This part closes the housing of an air distributor, worn on the back of the hand on a rehabilitation glove. It is what the user sees. Heights count from the cloth, and Y points to the fingers; mm.

- Meets the lower half at height 11, on an egg-shaped outline of 66 x 42 (Y -22 to 20). Round the hoses, the lower half has half-collars that this part must complete: 9.4 high when closed, they stand out to Y 21.3 at X ±7.5, to Y 19.5 at X ±22.5, and to Y -23.4 round the rear pair, where one collar 17.4 wide takes both.
- Two screws of 2.2 come up from below at X ±11.4, Y -10.5. Their tips reach height 17.1.
- The distributor inside, 52 x 8, has its top between 15.9 and 16.2. It must not lift out of its cradles at X ±15.
- Hoses of 6 pass through the joint at height 11: four forward at X ±7.5 and ±22.5, two backward at X ±4. The rear pair must be gripped.
- A dark oval plate, 38 x 20 x 0.5, lies flush on top.
- Whole housing at most 25 high; sleeves must slide over it; 60,000 a year.

Because sleeves slide over it, the cover has no screw heads and no sharp edges on top. It rises from the seam to 20 mm and draws in by 6.5 mm on the way, which also gives the mould its draft. I use ABS with a 1.8 mm wall.

The screws bite into blind bosses of 4.6 mm with 1.65 mm pilots. The screws reach 6.1 mm in, tip included, and the pilot ends at 17.9 mm, so it doesn't break through the roof. Two thin ribs come down to 16.3 mm over the cradles. They keep the distributor in without pressing on it, even at its tallest.

Half-round hose notches lie in the joint, so the core forms them without slides. The rear ones are 5.3 mm across and squeeze the 6 mm hose as the screws close. On top, a recess 0.5 mm deep with 0.2 mm of play takes the oval plate flush and leaves 1.3 mm of roof.

CAD program (FreeCAD, mm):

```python
"""Manifold cover."""

import math
import FreeCAD as App
import Part
from FreeCAD import Vector

DRAFT = 1.0
HOSE = (6.0, 3.5)
HOSE_CLAMP = 5.3  # the manifold grips the hoses at the wrist
MANIFOLD_RIM = [(0, 20), (14, 19.4), (26, 17), (32, 9), (32.5, -2), (27, -13), (15, -20), (0, -22)]  # half of 66 x 42
MANIFOLD_SPLIT, MANIFOLD_TOP, MANIFOLD_WALL = 11.0, 20.0, 1.8
COVER_ROWS = [(MANIFOLD_SPLIT, 0), (14.5, 0.5), (18, 2.6), (MANIFOLD_TOP, 6.5)]
OVAL_RIM = [(0, 10), (11, 9.4), (17.5, 7), (18.8, 1), (16, -5.5), (9, -9), (0, -10)]  # half of 38 x 20
OVAL_THICK = 0.5
OUTLETS, INLETS = (-22.5, -7.5, 7.5, 22.5), (-4.0, 4.0)
COLLAR_D, COLLAR_FRONT, COLLAR_REAR = 9.4, (19.6, 21.4, 21.4, 19.6), -23.5
CHAMBER = (52.0, 8.0, 7.6)
LID_THICK = 1.1
DIRECTOR = 0.3
MANIFOLD_SCREWS = [(-11.4, -10.5), (11.4, -10.5)]
MANIFOLD_SEAT = 7.6
CHAMBER_RIBS = (-15.0, 15.0)
PILOT = 1.65
BOSS_D = 4.6
LONG_SCREW = 9.5
RIB = 1.3


def post(at, d, tip, root, draft=0.7 * DRAFT):
    """A round boss or core pin, d across at the height tip and drafted toward the height root."""
    grown = d / 2 + abs(root - tip) * math.tan(math.radians(draft))
    return Part.makeCone(d / 2, grown, abs(root - tip), Vector(at[0], at[1], tip), Vector(0, 0, root - tip))


def rib(at, size, tip, root, draft=0.7 * DRAFT):
    """A drafted rib with that size at the height tip."""
    grown = 2 * abs(root - tip) * math.tan(math.radians(draft))
    sections = []
    for z, more in ((tip, 0), (root, grown)):
        x, y = (size[0] + more) / 2, (size[1] + more) / 2
        corners = [(-x, -y), (x, -y), (x, y), (-x, y), (-x, -y)]
        sections.append(Part.makePolygon([Vector(at[0] + u, at[1] + v, z) for u, v in corners]))
    return Part.makeLoft(sections, True)


def rod(x, d, start, end):
    """A cylinder along Y, at x on the seam."""
    cylinder = Part.makeCylinder(d / 2, end - start)
    cylinder.Placement = App.Placement(Vector(x, start, MANIFOLD_SPLIT), App.Rotation(Vector(1, 0, 0), -90))
    return cylinder


def smooth(half, z=0.0, inset=0.0):
    """A wire that is symmetric about Y, through the points of its right half, drawn in by inset."""
    wide, long = max(x for x, _ in half), (half[0][1] - half[-1][1]) / 2
    right = [(x * (1 - inset / wide), y * (1 - inset / long)) for x, y in half]
    points = right[::-1] + [(-x, y) for x, y in right[1:-1]]
    curve = Part.BSplineCurve()
    curve.interpolate([Vector(x, y, z) for x, y in points], PeriodicFlag=True)
    return Part.Wire([curve.toShape()])


CHAMBER_TOP = MANIFOLD_SPLIT + CHAMBER[2] / 2


def manifold_hull(rows, wall=0.0):
    """One half of the manifold; with wall, the room in it, which runs past the seam."""
    depth = MANIFOLD_TOP - MANIFOLD_SPLIT
    past = 2.0 if wall else 0.0
    sections = []
    for z, inset in rows:
        level = MANIFOLD_SPLIT + (z - MANIFOLD_SPLIT) / depth * (depth - wall + past) - past
        sections.append(smooth(MANIFOLD_RIM, level, inset * (0.85 if wall else 1) + wall))
    return Part.makeLoft(sections, True)


def hose_ways():
    return [rod(x, *size) for places, size in ((OUTLETS, (HOSE[0] + 0.2, 8, 30)), (INLETS, (HOSE_CLAMP, -30, -12))) for x in places]


def rear_collar():
    """The slot-shaped collar around both inlets."""
    r, y, z = COLLAR_D / 2, -15, MANIFOLD_SPLIT
    left, right = INLETS
    a, b = Vector(left, y, z + r), Vector(right, y, z + r)
    c, d = Vector(right, y, z - r), Vector(left, y, z - r)
    outline = Part.Wire([
        Part.LineSegment(a, b).toShape(),
        Part.Arc(b, Vector(right + r, y, z), c).toShape(),
        Part.LineSegment(c, d).toShape(),
        Part.Arc(d, Vector(left - r, y, z), a).toShape(),
    ])
    return Part.Face(outline).extrude(Vector(0, COLLAR_REAR - y, 0))


def manifold_half(rows):
    """The shell with its hose collars, before bosses and ribs."""
    above = Part.makeBox(80, 60, 20, Vector(-40, -30, MANIFOLD_SPLIT))
    collars = [rod(x, COLLAR_D, 12, end) for x, end in zip(OUTLETS, COLLAR_FRONT)] + [rear_collar()]
    ends = [(x, end + 1.9, COLLAR_D + 1) for x, end in zip(OUTLETS, COLLAR_FRONT)] + [(0, COLLAR_REAR - 1.9, 2 * COLLAR_D + 2)]
    trimmed = []
    for collar, (x, y, wide) in zip(collars, ends):  # draft on their ends
        end = rib((x, y), (wide, 4), MANIFOLD_SPLIT, MANIFOLD_SPLIT + COLLAR_D)
        trimmed.extend(collar.common(above).cut(end).Solids)
    half = manifold_hull(rows).multiFuse(trimmed).removeSplitter()
    half = half.cut(manifold_hull(rows, MANIFOLD_WALL))
    for way in hose_ways():
        half = half.cut(way)
    return half


roof = MANIFOLD_TOP - MANIFOLD_WALL + 0.3
cover = manifold_half(COVER_ROWS)
for x in CHAMBER_RIBS:
    cover = cover.fuse(rib((x, 0), (RIB - 0.2, CHAMBER[1] - 2), CHAMBER_TOP + DIRECTOR + LID_THICK + 0.1, roof))
for at in MANIFOLD_SCREWS:
    cover = cover.fuse(post(at, BOSS_D, MANIFOLD_SPLIT, roof))
    cover = cover.cut(post(at, PILOT, MANIFOLD_SEAT + LONG_SCREW + 0.8, MANIFOLD_SPLIT))
oval = Part.Face(smooth(OVAL_RIM, MANIFOLD_TOP - OVAL_THICK, -0.2))
cover = cover.cut(oval.extrude(Vector(0, 0, 1)))

result = cover
Part.show(result)
```
